Design the support for the lower run of a cable chain behind a robot's beam. Use x from the machine's centre plane, y rearward from the beam cover's back face and z from the chain's underside.

The cover has M4 nuts at x = −220, −140 and −60, z = −14.5, and its flat back continues above and below the chain. The chain is 37 mm wide and 15 mm high, centred at y = 22.5. Its fixed end bracket takes two M3 screws at x = −88, y = 12.5 and 32.5. From there the chain runs toward −x into a bend whose centre travels between x = −277 and −127. Chain and cables weigh about 0.5 kg and are laid down and lifted at every stroke. A 4 mm air hose passes behind at y = 55, z = −16.5; nothing else limits the space below or behind. 200 a year, indoors.

The chain needs a smooth floor, a fixed anchor and something to stop it walking off sideways. One Z-shaped sheet gives all three, so I laser-cut 1.5 mm DC01, bend it twice and powder coat it.

A 22 mm flange hangs down against the cover and takes the three M4 screws below the shelf, where their heads can't touch the chain. The shelf runs from x = −240 to −50 and has the two holes for the end bracket. At its outer edge a 10 mm rim stands 4 mm from the chain. The cover's own back guides the other side, also 4 mm away, so the tray needs no second rim.

At the far end of the stroke the bend's centre runs 37 mm past the shelf. The chain carries itself over that short length. The rim also stiffens the shelf, which the 5 N load hardly bends.

The part in build123d (millimetres):

```python
"""Chain tray."""

import math
from functools import cache
from build123d import *

UP = (0, 0, 1)
RIGHT = (1, 0, 0)
FRONT = (0, -1, 0)
BACK = (0, 1, 0)
CUT = Mode.SUBTRACT
CLEAR = {3: 3.4, 4: 4.5, 5: 5.5, 6: 6.6}
SHEET = 1.5


def grid(xs, ys, zs):
    """Every point with one of these x, y and z; a single number stands for itself."""
    xs, ys, zs = ([v] if isinstance(v, (int, float)) else list(v) for v in (xs, ys, zs))
    return [(x, y, z) for x in xs for y in ys for z in zs]


def both(half, centre=0):
    return centre - half, centre + half


COLUMN_D = 115
CHAIN_Y = 137.5
CHAIN_W = 37
CHAIN_H = 15
CHAIN_R = 48
CHAIN_Z = 622
CHAIN_FIXED = -80
CHAIN_MOVING = 30
CHAIN_HOLES = 10
CHAIN_END = 16
CHAIN_LOW = CHAIN_Z - 2 * CHAIN_R
CHAIN_TRAY_SCREWS = grid((-220, -140, -60), COLUMN_D, 504)


def outline(*corners):
    """A sketch through corners (x, y) or (x, y, radius)."""
    area = sum(a[0] * b[1] - b[0] * a[1] for a, b in zip(corners, corners[1:] + corners[:1]))
    with BuildSketch() as sketch:
        Polygon(*[c[:2] for c in (corners if area > 0 else corners[::-1])], align=None)
        for x, y, radius in (c for c in corners if len(c) > 2 and c[2]):
            fillet(sketch.vertices().sort_by_distance((x, y, 0))[0], radius)
    return sketch.sketch


def folded(t, *line):
    """The section of a sheet t thick that lies to the right of a line; a corner is (x, y, inside radius), or (x, y) for a radius of t."""
    ways = [(Vector(*b[:2]) - Vector(*a[:2])).normalized() for a, b in zip(line, line[1:])]
    near, far = [], []
    for corner, a, b in zip(line, ways[:1] + ways, ways + ways[-1:]):
        turn, inside = a.cross(b).Z, corner[2] if len(corner) > 2 else t
        over = Vector(a.Y + b.Y, -a.X - b.X) * (t / (1 + a.dot(b)))
        radii = (0, 0) if abs(turn) < 1e-9 else (inside, inside + t) if turn > 0 else (inside + t, inside)
        near.append((*corner[:2], radii[0]))
        far.append((corner[0] + over.X, corner[1] + over.Y, radii[1]))
    return outline(*near, *far[::-1])


def across(axis, at):
    """The sketch plane square to an axis: its coordinates are (y, z), (x, z) or (x, y)."""
    return {"x": Plane.YZ.offset(at), "y": Plane.XZ.offset(-at), "z": Plane.XY.offset(at)}[axis]


def prism(sketch, axis, span, mode=Mode.ADD, taper=0):
    """Extrudes a sketch along an axis from span[0] to span[1]."""
    way = Vector({"x": RIGHT, "y": BACK, "z": UP}[axis]) * math.copysign(1, span[1] - span[0])
    return extrude(across(axis, span[0]) * sketch, abs(span[1] - span[0]), dir=way, taper=taper, mode=mode)


def facing(points, out, along=None):
    """Places at these points whose z axis points the way out."""
    return [Plane(tuple(p), x_dir=along, z_dir=out).location for p in points]


def turned(*profile):
    """A solid of revolution about z, from (radius, z) corners."""
    with BuildPart() as part:
        revolve(Plane.XZ * outline(*profile), Axis.Z)
    return part.part


def stepped(*steps):
    """A round solid from (diameter, from z, to z) steps in a row."""
    corners = [(d / 2, z) for d, *span in steps for z in span]
    return turned((0, steps[0][1]), *dict.fromkeys(corners), (0, steps[-1][2]))


def stamp(solid, points=((0, 0, 0),), out=UP, mode=Mode.ADD, along=None):
    with Locations(*facing(points, out, along)):
        add(solid, mode=mode)


def holes(points, out, d, depth):
    """Plain holes; at a thread's diameter they are tapped right through."""
    stamp(stepped((d, -depth, 0)), points, out, CUT)


CHAIN_ENDS = grid(CHAIN_FIXED - CHAIN_END / 2, both(CHAIN_HOLES, CHAIN_Y), CHAIN_LOW - CHAIN_H / 2), grid(CHAIN_MOVING - CHAIN_END / 2, both(CHAIN_HOLES, CHAIN_Y), CHAIN_Z + CHAIN_H / 2)


@cache
def make_chain_tray():
    """The chain's lower run lies on it. Here the cover's back face is at y = 115 and the chain's underside at z = 518.5; x is as in the brief."""
    shelf, rim = CHAIN_LOW - CHAIN_H / 2, CHAIN_Y + CHAIN_W / 2 + 4
    with BuildPart() as part:
        prism(folded(SHEET, (COLUMN_D, shelf - 22), (COLUMN_D, shelf), (rim, shelf), (rim, shelf + 10)), "x", (-240, -50))
        holes(CHAIN_TRAY_SCREWS, FRONT, CLEAR[4], SHEET)
        holes(CHAIN_ENDS[0], UP, CLEAR[3], SHEET)
    return part.part


result = make_chain_tray()
```
